A mask aligner opens a small gap between wafer and mask by turning a screw of 2 mm pitch. This part turns the screw. It sits on the screw's 10 mm journal, which has a flat 4.3 mm from the axis, under a nut.

Take the axis as origin, seen from above, with the part at rest. A fixed 4 mm stop pin stands at (37, 8) and a switch leaf is pressed at (29, 6). A spring runs to a fixed post at (37, 0), hooked 4 mm below the part; it pulls 6 N at 30 mm length and 11 N at 40 mm, and must hold the part on the pin. To open the gap, a round nose 8 mm across sweeps in until its centre is at (−23.6, 4.4); by then the part must have turned 30° clockwise. We build 100 a year for clean rooms.

Pin, switch leaf and nose meet it in one plane, so a flat plate does the job: 2 mm stainless sheet, laser cut, with no bends.

The long end is 12 mm wide and reaches 42 mm, so its edge meets both switch and pin. The pin's distance helps accuracy: an error of 0.02 mm there turns the screw by 0.02/37 rad, which is only 0.17 µm of height. Opposite it, a finger 8 mm wide meets the nose.

A lug at 20 mm and −55° takes the spring's post in an M4 thread. At rest the spring then acts on a 20 mm arm and presses the part on its pin with 6 x 20/37 = 3.2 N. Turned fully, it asks about 9 N from the nose.

The hole has a flat 4.4 mm from the axis, 0.1 mm clear of the journal's. The spring's pull below the plate stresses the lug by less than 20 MPa.

The part in OpenSCAD (millimetres):

```openscad
// Separation arm. Keyed to the screw by a flat. Its long end meets the stop and the switch, its finger the lever's nose

$fn = 96;

NOSE_D = 8;
ARM_FINGER = 25;
ARM_LUG = [20, -55];
SEPARATION_Z = [61, 63];
SEPARATION_HALF = 6;
EAR_L = 42;
EAR_R = 2;
BORE_R = 5.1;
FLAT_X = 4.4;
eps = 0.01;

function polar(r, degrees) = [r * cos(degrees), r * sin(degrees)];

module ear() {
    offset(r = EAR_R) offset(delta = -EAR_R)
        translate([0, -SEPARATION_HALF])
            square([EAR_L, 2 * SEPARATION_HALF]);
}

module finger(reach, angle) {
    hull() {
        circle(d = NOSE_D);
        translate(polar(reach, angle)) circle(d = NOSE_D);
    }
}

module keyed_bore() {
    difference() {
        circle(BORE_R);
        translate([FLAT_X, -BORE_R - eps])
            square([BORE_R, 2 * (BORE_R + eps)]);
    }
}

module arm() {
    linear_extrude(SEPARATION_Z[1] - SEPARATION_Z[0])
        difference() {
            union() {
                circle(10);
                ear();
                for (f = [[ARM_FINGER, 180], ARM_LUG])
                    finger(f[0], f[1]);
            }
            keyed_bore();
            translate(polar(ARM_LUG[0], ARM_LUG[1])) circle(2);  // M4
        }
}

arm();
```
